This plate joins the two uprights of a router's moving gantry beneath the bed and rides on two guide blocks. From its centre and the blocks' top faces: the blocks stand 170 to each side, with M5 threads on a 38 mm square; the uprights' inner faces are 203 out, with grooves 2 deep and 15.1 wide level with the plate, and four M6 screws each at -30, -10, 10 and 30 fore and aft, height 7.5. A ball nut's housing, 51 wide and 32 long, rises to height 7.5 with its middle 24 ahead of centre; its M5 threads are on 41 x 16, and it must be able to settle sideways before it is tightened. Behind it the nut's flange, 48 wide, rises to height 7, and at the rear end of the travel the fixed support of the screw's rear bearing, 50 wide and up to height 5, comes 30 under the plate. Fixed bars pass at height 16. The gantry weighs about 15 kg, and a jammed cutter lets the drive push the housing with 680 N fore and aft. Dusty air; 800 a year.

The grooves and the bars overhead settle the thickness: 15 mm, with every screw head sunk flush. I mill it from 6061 plate, 410 long so that it enters both grooves, and 80 wide for the four end screws.

The housing needs a groove 7.5 deep across the underside, cut in the same set-up as the face that sits on the blocks. At 52 wide it leaves the housing free, and the 5.5 mm screw holes let it shift 0.25 each way. It runs through from front to rear, to pass the nut's flange and the bearing's support as well.

The groove halves the plate at mid-span, so I check there. A 680 N push bends the plate in its own plane. The blocks slide that way, so the uprights hold it, 406 apart: 680 x 406/4 over 7.5 x 80²/6 is 9 N/mm², and about 12 through the housing's screw holes. The gantry's weight, 40 mm outside the blocks, adds about 5. Both are small for this alloy. The housing's heads are sunk only 3, which keeps 4.5 mm of metal under them. These must be button heads, 2.75 high: a cap screw's head would stand 2 proud and strike the bars.

The model, in CadQuery:

```python
"""Cross plate."""

import cadquery as cq

PLATE_T = 15
Y_SHAFT_X = 170
Y_SCREW_Z = 55
BLOCK_SCREW_PITCH = 38
CROSS_W, CROSS_Z, CROSS_SCREW_YS = 80, 68, (-30, -10, 10, 30)
HOUSING_H = 41
HOUSING_SCREW_PITCH = (41, 16)
HOUSING_SINK = 3
CROSS_GROOVE_W = 52  # the housing floats in it, and is tightened with the nut run up to the rear bearing
CROSS_GROOVE = Y_SCREW_Z + HOUSING_H / 2 - CROSS_Z
SPAN = 406  # between the uprights
UPRIGHT_GROOVE = 2
NUT_BODY_L = 32
PITCH = {2: 0.4, 3: 0.5, 4: 0.7, 5: 0.8, 6: 1, 8: 1.25}
CORE = {2: 1.6, 3: 2.5, 4: 3.3, 5: 4.2, 6: 5, 8: 6.8}
CLEAR = {2: 2.4, 3: 3.4, 4: 4.5, 5: 5.5, 6: 6.6, 8: 9}
COUNTERBORE = {3: 6, 4: 8, 5: 10, 6: 11}
SINK = {3: 3.5, 4: 4.5, 5: 6, 6: 6.5}
SIDES = (-1, 1)


def grid(a, b):
    return [(i * a / 2, j * b / 2) for i in SIDES for j in SIDES]


HOUSING_Y = -CROSS_W / 2 + NUT_BODY_L / 2
BLOCK_SCREWS = [(s * Y_SHAFT_X + x, y) for s in SIDES for x, y in grid(BLOCK_SCREW_PITCH, BLOCK_SCREW_PITCH)]
HOUSING_SCREWS = [(x, HOUSING_Y + y) for x, y in grid(*HOUSING_SCREW_PITCH)]


def tapped(m, depth, x):
    """A blind hole that ends in the drill's point."""
    core = CORE[m]
    drill_end = x - depth - 2 * PITCH[m]
    return (
        cq.Workplane("XY")
        .polyline([
            (x, 0),
            (x, m / 2),
            (x - depth, m / 2),
            (x - depth, core / 2),
            (drill_end, core / 2),
            (drill_end - 0.3 * core, 0),
        ])
        .close()
        .revolve(360, (0, 0, 0), (1, 0, 0))
    )


plate = (
    cq.Workplane("XY")
    .box(SPAN + 2 * UPRIGHT_GROOVE, CROSS_W, PLATE_T, centered=(True, True, False))
    .cut(cq.Workplane("XY").box(CROSS_GROOVE_W, CROSS_W, CROSS_GROOVE, centered=(True, True, False)))
    .faces(">Z").workplane(origin=(0, 0, PLATE_T))
    .pushPoints(BLOCK_SCREWS)
    .cboreHole(CLEAR[5], COUNTERBORE[5], SINK[5])
    .faces(">Z").workplane(origin=(0, 0, PLATE_T))
    .pushPoints(HOUSING_SCREWS)
    .cboreHole(CLEAR[5], COUNTERBORE[5], HOUSING_SINK)
)

upright_hole = tapped(6, 15, SPAN / 2 + UPRIGHT_GROOVE)
for y in CROSS_SCREW_YS:
    hole = upright_hole.translate((0, y, PLATE_T / 2))
    plate = plate.cut(hole).cut(hole.mirror("YZ"))

result = plate
```
